About 1.3 million of these sheets a year are stacked 152.6 mm long to form the twelve teeth of a servo motor's stator, whose flux alternates at 200 Hz. Measured from the axis, a rotor of 65.8 mm diameter turns inside, and outside lies a yoke ring of 117 mm bore with twelve dovetail grooves that are 6.2 mm wide at the neck, 7.4 mm at the widest and reach a radius of 60.02 mm. Finished coils with an opening 11.2 mm wide must slide on to the teeth from outside and sit between radii of 36 and 56 mm; at peak torque each tooth takes about 150 N sideways. Once the stator is in its housing, it is potted in epoxy resin under vacuum.

Coils that arrive finished need teeth that are open outward, so the sheet is a star. The teeth are 11 mm wide with parallel flanks, and their dovetails are only 7.2 mm wide, so a coil passes over them.

Bridges 0.6 mm thick join the tips at the bore. They keep all twelve teeth in one piece and the 67 mm bore round, which the 0.6 mm air gap needs. The price is some flux that leaks through them.

M270-35A, 0.35 mm thick, keeps the eddy loss at 200 Hz to half that of 0.5 mm sheet. At more than a million a year, a progressive die punches slots and bore and then blanks the star.

The dovetails have 0.1 mm of play at each flank, so the yoke slides on, but only 0.02 mm at the end, where the flux crosses. The resin then fills the play at the flanks, so that the teeth don't shift in the yoke under their 150 N.

CAD program (CadQuery, mm):

```python
"""Tooth lamination. The star of teeth."""

from math import cos, radians, sin
import cadquery as cq

TEETH = 12
SHEET_T = 0.35
HALF_PITCH = 180 / TEETH
AIR_BORE = 67
YOKE_BORE = 117
TOOTH_W = 11
TIP_AT = 36
BRIDGE_T, BRIDGE_L, TIP_W = 0.6, 2.5, 13.6              # thin bridges join the teeth's tips
DOVETAIL_NECK, DOVETAIL_W, DOVETAIL_TOP, DOVETAIL_PLAY = 6, 7.2, 60, 0.02


def polar(r, angle):
    return r * cos(radians(angle)), r * sin(radians(angle))


def turned(point, angle):
    """The point (x, y) turned about z."""
    c, s = polar(1, angle)
    return point[0] * c - point[1] * s, point[0] * s + point[1] * c


def dovetail():
    """The end of the tooth that lies along x."""
    root, neck, top, half = YOKE_BORE / 2 - 1, DOVETAIL_NECK / 2, DOVETAIL_TOP, DOVETAIL_W / 2
    return [(root, -neck), (YOKE_BORE / 2 + 0.2, -neck), (top - 0.3, -half), (top, 0.3 - half), (top, half - 0.3), (top - 0.3, half), (YOKE_BORE / 2 + 0.2, neck), (root, neck)]


def slot_outline():
    """A slot lies along x. It is open outward, and shut toward the rotor by the bridge."""
    flank = [turned((x, -y), HALF_PITCH) for x, y in ((TIP_AT, TIP_W / 2), (TIP_AT, TOOTH_W / 2), (DOVETAIL_TOP + 1, TOOTH_W / 2))]
    side = [(AIR_BORE / 2 + BRIDGE_T, BRIDGE_L / 2), *flank]
    return [*((x, -y) for x, y in reversed(side)), *side]


tail = cq.Workplane("XY").polyline(dovetail()).close().extrude(SHEET_T)
slot = (
    cq.Workplane("XY")
    .polyline(slot_outline())
    .close()
    .extrude(SHEET_T)
    .edges("|Z")
    .edges("<X")
    .fillet(0.4)
)

star = (
    cq.Workplane("XY")
    .circle(YOKE_BORE / 2 - DOVETAIL_PLAY)
    .circle(AIR_BORE / 2)
    .extrude(SHEET_T)
)
for i in range(TEETH):
    angle = 2 * HALF_PITCH * i
    star = star.union(tail.rotate((0, 0, 0), (0, 0, 1), angle))
    star = star.cut(slot.rotate((0, 0, 0), (0, 0, 1), angle + HALF_PITCH))

result = star
```
